The side of a powder feed cabinet is closed by two pairs of doors, and an upright post between them gives both pairs something to shut against. The post stands between the floor and the roof's underside, 1,993 mm apart. From its centre line the door edges lie at ±52 mm, and its outer face should be flush with the doors. Latch keepers and door stops are attached to its inner face and need the first 25 mm from each edge flat. Latch tongues reach 18 mm past each edge, 21 to 24 mm behind the outer face, and must swing freely. If someone leans on it at mid-height with 100 N, it should give no more than 5 mm. It lives in powder dust; 200 a year are made.

Over two metres a flat strip would have no stiffness, so the post is folded from 2 mm DC01 into a hat section. It is 100 mm wide, which leaves a 2 mm gap to each door. A central rib, 32 mm wide at its outer groove, steps 20 mm inward.

The rib raises the second moment of area from 67 mm⁴ for a flat strip to about 20,100 mm⁴, its rounded bends included. Taken as simply supported, it gives 100 × 1,993³ / (48 × 210,000 × 20,100) = 3.9 mm under the leaning load.

Beside the rib, each flange keeps about 30 mm flat on its inner face, enough for keepers and stops. The tongues end 14 mm short of the rib. Four bends on the brake form the section. It is welded in at floor and roof, and powder coated with the enclosure.

CAD program (build123d, mm):

```python
"""Mullion. Its outer face is x = 0, with +x inward, and its centre line y = 0; z counts from the ground, 85 below the cabinet's floor."""

import math
from build123d import *

UNIT_T = 2
FEED_H = 2080
FEED_FLOOR = 85
FEED_TOP = FEED_H - UNIT_T
MULLION_W, MULLION_RIB = 100, (32, 20)  # overall width; the rib's width at its outer groove, and its step inward
WAY = {"X": (1, 0, 0), "Y": (0, 1, 0), "Z": (0, 0, 1)}


def bent(path, t, r=None):
    """The section of a bent sheet: one face follows the path, the metal lies to its left, inside radius r."""
    points = [Vector(*p) for p in path]
    ways = [(b - a).normalized() for a, b in zip(points, points[1:])]
    lefts = [Vector(-w.Y, w.X) for w in [ways[0], *ways, ways[-1]]]
    other = [p + (m + n) * (t / (1 + m.dot(n))) for p, m, n in zip(points, lefts, lefts[1:])]
    with BuildSketch() as sketch:
        Polygon(*points, *other[::-1], align=None)
        for p, q, a, b in zip(points[1:], other[1:], ways, ways[1:]):
            inner, outer = (q, p) if a.cross(b).Z > 0 else (p, q)
            fillet(sketch.vertices().sort_by_distance(inner)[0], r or t)
            fillet(sketch.vertices().sort_by_distance(outer)[0], (r or t) + t)
    return sketch.sketch


def push(sketch, axis, start, end, mode=Mode.ADD):
    """Extrudes a sketch along X (drawn in y, z), Y (x, z), Z (x, y) or a plane's normal, from start to end."""
    plane = {"X": Plane.YZ.offset(start), "Y": Plane.XZ.offset(-start), "Z": Plane.XY.offset(start)}[axis] if isinstance(axis, str) else axis.offset(start)
    way = Vector(WAY[axis]) if isinstance(axis, str) else axis.z_dir
    extrude(plane * sketch, amount=abs(end - start), dir=way * math.copysign(1, end - start), mode=mode)


edge, (w, depth) = MULLION_W / 2, MULLION_RIB
with BuildPart() as mullion:
    push(bent([(0, edge), (0, w / 2), (depth, w / 2), (depth, -w / 2), (0, -w / 2), (0, -edge)], UNIT_T), "Z", FEED_FLOOR, FEED_TOP)

result = mullion.part
```
